- Purpose: keep a robot's battery in place, and carry the fuses and contactor beside it.
- Datum: the middle of the battery's base, x forward, y left, z up.
- Battery: 180 × 130 × 72 mm, 3 kg. It slides in from the rear on two cross rails, whose tops are at z = 0. The hull's rear hatch, with a foam pad, then keeps it from sliding back.
- Rail threads: M4, at x = −28 and 87, y = ±104.
- A 14 × 26 mm plug sits in the battery's left side at x = −78, z = 46. It must come away sideways and to the rear.
- Devices with M3 screws: at (−71, ±84), (−11, ±84), (8, −88) and (50, −88).
- Load: about 30 N forward in hard braking, plus bumps.
- Dry hull interior. 150 a year.

The battery must slide out to the rear, so the cover is a tunnel open at that end, with a 30 mm lip folded down in front to stop it. The braking load is small, and 1.5 mm 5052 sheet, laser-cut and folded, carries it without a tool.

There is 1 mm between sheet and battery at the top, sides and front, for thin foam pads that stop rattle. The side walls turn outward into feet at z = 0. These take the four M4 screws and, with six clinch nuts, the electrical devices, so no separate bracket is needed. Two small toes carry the feet forward over the front rail.

The plug's notch in the left wall is open to the rear edge, so the plug can leave sideways and then backward. A 140 × 76 mm window in the top and 120 × 32 mm ones in the sides save weight and leave strips for the pads. Inside a dry hull the sheet stays bare.

The part in FreeCAD (millimetres):

```python
"""Battery cover. x and y run from the battery's middle, but z = 0 is the cover's top, 74.5 above the battery's base."""

import math
import FreeCAD as App
import Part
from FreeCAD import Vector

CLEAR = {2.5: 2.9, 3: 3.4, 4: 4.5, 5: 5.5, 6: 6.6}  # clearance holes
CLINCH = {3: (4.2, 6.3, 1.5), 4: (5.4, 7.9, 2), 6: (8.7, 11, 4)}  # hole, body, height
CHANNEL_W = 20
GASKET_GAP = 1
BATTERY_X, BATTERY = -234, (180, 130, 72)  # it slides out through the rear wall
BATTERY_SOCKET_AT = (-78, 46)
BATTERY_PLUG = (14, 26, 24)
COVER_T = 1.5
COVER_L = 178
COVER_FOOT_Y = 111
COVER_SCREW_Y = 104
COVER_LIP = 30
COVER_TOP_WINDOW, COVER_SIDE_WINDOW, COVER_SIDE_WINDOW_AT = (140, 76), (120, 32), (10, -46)
COVER_H = BATTERY[2] + GASKET_GAP + COVER_T
FUSE_AT, FUSE = (-41, 84), (50, 24, 20)
FUSE_BLOCK_AT, FUSE_BLOCK = (-41, -84), (50, 26, 24)
CONTACTOR_AT, CONTACTOR = (29, -88), (32, 32, 38)
EAR = 5
BELT_T = 5
RIB_H = 4
WHEEL_D = 72
WHEEL_Z = RIB_H + BELT_T + WHEEL_D / 2
REAR_WHEEL_X, SECOND_WHEEL_X, WHEEL_PITCH = -206, -104, 115
WHEEL_XS = [REAR_WHEEL_X] + [SECOND_WHEEL_X + k * WHEEL_PITCH for k in range(4)]
MAIN_ARM = dict(axle=(43, -71), pin=(52, 27), anchor=(91, -32), tie=(8, -36), stop=-49, droop=6, swing=24, wire=2, outer=16, coils=21.5, stretch=8.5)
FRONT_ARM = dict(MAIN_ARM, wire=2.6, outer=19, coils=14.5, stretch=10)
REAR_ARM = dict(axle=(56, -62), pin=(42, 8), anchor=(109, -47), tie=(20, -27), stop=-10, droop=4, swing=18, wire=3.4, outer=19, coils=16, stretch=11.2)
ARMS = [REAR_ARM] + [MAIN_ARM] * 3 + [FRONT_ARM]
PIVOTS = [(x - arm["axle"][0], WHEEL_Z - arm["axle"][1]) for x, arm in zip(WHEEL_XS, ARMS)]
XY = App.Rotation()
XZ = App.Rotation(Vector(1, 0, 0), 90)
YZ = App.Rotation(Vector(1, 1, 1), 120)


def polar(radius, angle, centre=(0, 0)):
    return centre[0] + radius * math.cos(math.radians(angle)), centre[1] + radius * math.sin(math.radians(angle))


def moved(point, by):
    return point[0] + by[0], point[1] + by[1]


def outline(corners, plane):
    """A face from its corners (x, y) or (x, y, radius)."""
    points = [plane.multVec(Vector(corner[0], corner[1], 0)) for corner in corners]
    bends = []
    for before, point, after, corner in zip(points[-1:] + points, points, points[1:] + points[:1], corners):
        if len(corner) == 2:
            bends.append([point])
            continue
        r = corner[2]
        back, on = (before - point).normalize(), (after - point).normalize()
        half = back.getAngle(on) / 2
        reach = r / math.tan(half)
        middle = point + (back + on).normalize() * (r / math.sin(half) - r)
        bends.append([point + back * reach, middle, point + on * reach])
    edges = []
    for bend, following in zip(bends, bends[1:] + bends[:1]):
        if len(bend) == 3:
            edges.append(Part.Arc(*bend).toShape())
        edges.append(Part.LineSegment(bend[-1], following[0]).toShape())
    return Part.Face(Part.Wire(edges))


def rounded_rectangle(width, height, radius, plane, at=(0, 0)):
    corners = [(-width / 2, -height / 2), (width / 2, -height / 2), (width / 2, height / 2), (-width / 2, height / 2)]
    return outline([(*moved(corner, at), radius) for corner in corners], plane)


def strip(points, t, plane):
    """The section of bent sheet that lies to the left of the line through points; inside radius t, or 4 on 3 mm sheet."""
    inside = 4 if t == 3 else t
    headings = [math.degrees(math.atan2(b[1] - a[1], b[0] - a[0])) for a, b in zip(points, points[1:])]
    near, far = [points[0]], [polar(t, headings[0] + 90, points[0])]
    for point, come, go in zip(points[1:], headings, headings[1:]):
        turn = (go - come + 180) % 360 - 180
        near.append((*point, inside + t * (turn > 0)))
        far.append((*polar(t / math.cos(math.radians(turn / 2)), come + turn / 2 + 90, point), inside + t * (turn < 0)))
    return outline(near + [points[-1], polar(t, headings[-1] + 90, points[-1])] + far[::-1], plane)


def holes(points, diameter):
    """Cutters for plain holes right through the cover at points (x, y)."""
    return [Part.makeCylinder(diameter / 2, COVER_H + 2, Vector(px, py, -COVER_H - 1)) for px, py in points]


RAIL_XS = [x for x, z in PIVOTS[:2]]  # the two cross rails, in line with the first two swing arm pivots; measured along the robot, like BATTERY_X
RAIL_HOLES = [(0, -COVER_SCREW_Y), (0, COVER_SCREW_Y)]
COVER_SCREWS = [moved(p, (x, 0)) for x in RAIL_XS for p in RAIL_HOLES]
COVER_BOXES = [(FUSE_AT, FUSE), (FUSE_BLOCK_AT, FUSE_BLOCK), (CONTACTOR_AT, CONTACTOR)]


def ears_of(size):
    return [(0, -size[1] / 2 - EAR), (0, size[1] / 2 + EAR)] if size[1] > size[0] else [(-size[0] / 2 - EAR, 0), (size[0] / 2 + EAR, 0)]


COVER_NUTS = [moved(p, at) for at, size in COVER_BOXES for p in ears_of(size)]

x, y = (size / 2 + GASKET_GAP + COVER_T for size in BATTERY[:2])
side, bend = [(COVER_FOOT_Y, COVER_T - COVER_H), (y, COVER_T - COVER_H), (y, 0)], 2 * COVER_T + 0.5
toe, notch = RAIL_XS[1] - BATTERY_X + CHANNEL_W / 2, moved(BATTERY_SOCKET_AT, (-BATTERY_PLUG[0] / 2, -COVER_H))

section = strip(side + [(-a, b) for a, b in side[::-1]], COVER_T, YZ)
cover = section.translated(Vector(-COVER_L / 2, 0, 0)).extrude(Vector(COVER_L, 0, 0))
section = strip([(x, -COVER_LIP), (x, 0), (0, 0)], COVER_T, XZ)
lip = section.translated(Vector(0, bend - y, 0)).extrude(Vector(0, 2 * (y - bend), 0))
toes = [
    Part.makeBox(CHANNEL_W, CHANNEL_W, COVER_T, Vector(toe - CHANNEL_W, toe_y, -COVER_H))
    for toe_y in (-COVER_FOOT_Y, COVER_FOOT_Y - CHANNEL_W)
]
cover = cover.multiFuse([lip] + toes).removeSplitter()

cutters = holes([moved(p, (-BATTERY_X, 0)) for p in COVER_SCREWS], CLEAR[4])
cutters += holes(COVER_NUTS, CLINCH[3][0])
top_window = rounded_rectangle(*COVER_TOP_WINDOW, 8, XY)
cutters.append(top_window.extrude(Vector(0, 0, -COVER_T)))
side_window = rounded_rectangle(*COVER_SIDE_WINDOW, 8, XZ, COVER_SIDE_WINDOW_AT)
cutters.append(side_window.translated(Vector(0, -y, 0)).extrude(Vector(0, 2 * y, 0)))
plug_notch = rounded_rectangle(2 * BATTERY_PLUG[0] + 4, BATTERY_PLUG[1] + 4, 2, XZ, notch)
cutters.append(plug_notch.extrude(Vector(0, y, 0)))
for cutter in cutters:
    cover = cover.cut(cutter)

result = cover.removeSplitter()
Part.show(result)
```
